- Two of these per kit, 40,000 a year, join a desk globe's pivot pins to the tips of a C-shaped arc.
- Datum: the pin's axis.
- The pin is 2 mm across and must turn freely. A plastic collar on it, 5.5 mm across, bears on one face of this part. The pin's head stands 3.7 mm from the collar's bearing face and must stay clear.
- The arc is a 3 mm plywood board (±0.1 mm) lying in a plane through the axis. Its tip begins 3.7 mm from the axis. A notch 3.1 mm wide, square to the axis, runs in from the tip to a floor 8.5 mm from the axis.
- Loads: 9.2 N along the axis through the collar, and 2 N across it.
- A child presses it on by hand. It must not swing or need glue, and it runs dry.

The arc's notch is made for a 3 mm sheet, and 3 mm also leaves 0.7 mm under the pin's head. So this is a small piece of 3 mm plywood, cut by laser.

A notch in its tail, 4.5 mm deep, straddles the arc. Its floor lies 8.5 mm from the axis and meets the floor of the arc's notch, which places the hole. The tail's two prongs lie along the arc's faces and stop the plate from swinging. Crush ribs narrow the 3.1 mm notch to 2.86 mm.

The hole is 2.5 mm, a loose running fit for a 2 mm pin in wood. The plate is 10 mm wide, so the whole collar bears on it. At the arc's tip the load makes 9.2 × 3.7 = 34 N mm, which is 2.3 MPa in a 10 x 3 mm section. The nose ends 4 mm beyond the axis, with rounded corners.

The model, in FreeCAD:

```python
"""Pivot plate."""

import FreeCAD as App
import Part
from FreeCAD import Vector

PLY = 3
EASE = 0.1  # slots are this much wider than the sheet
CRUSH, CRUSH_R = 0.07, 1  # round ribs in the slots bite this far into each face
PLATE_W, PLATE_NOSE, PLATE_TAIL, PLATE_R = 10, 4, 13, 2.5
PIVOT_HOLE = 2.5  # running fit in wood
NOTCH = 8.5  # from the axis to where the notches of plate and arc meet


def slot(length, ribs=2):
    """A slot for the sheet, along x, with pairs of crush ribs. An open notch is one half of it."""
    width = PLY + EASE
    pitch = length / ribs
    rib_y = PLY / 2 + CRUSH_R - CRUSH
    crush_ribs = [
        Part.makeCylinder(CRUSH_R, PLY, Vector((i + 0.5) * pitch - length / 2, y, 0))
        for i in range(ribs)
        for y in (-rib_y, rib_y)
    ]
    return Part.makeBox(length, width, PLY, Vector(-length / 2, -width / 2, 0)).cut(crush_ribs)


def upright_edges(shape, x):
    """The edges along z that stand at x."""
    return [
        e
        for e in shape.Edges
        if all(abs(v.X - x) < 1e-6 for v in e.Vertexes)
        and abs(e.Vertexes[0].Y - e.Vertexes[-1].Y) < 1e-6
    ]


plate = Part.makeBox(
    PLATE_TAIL + PLATE_NOSE, PLATE_W, PLY, Vector(-PLATE_TAIL, -PLATE_W / 2, 0)
)
notch = slot(2 * (PLATE_TAIL - NOTCH), ribs=4).translated(Vector(-PLATE_TAIL, 0, 0))
plate = plate.cut(notch)
plate = plate.makeFillet(PLATE_R, upright_edges(plate, PLATE_NOSE))
plate = plate.makeFillet(0.5, upright_edges(plate, -PLATE_TAIL))
plate = plate.cut(Part.makeCylinder(PIVOT_HOLE / 2, PLY))

result = plate
Part.show(result)
```
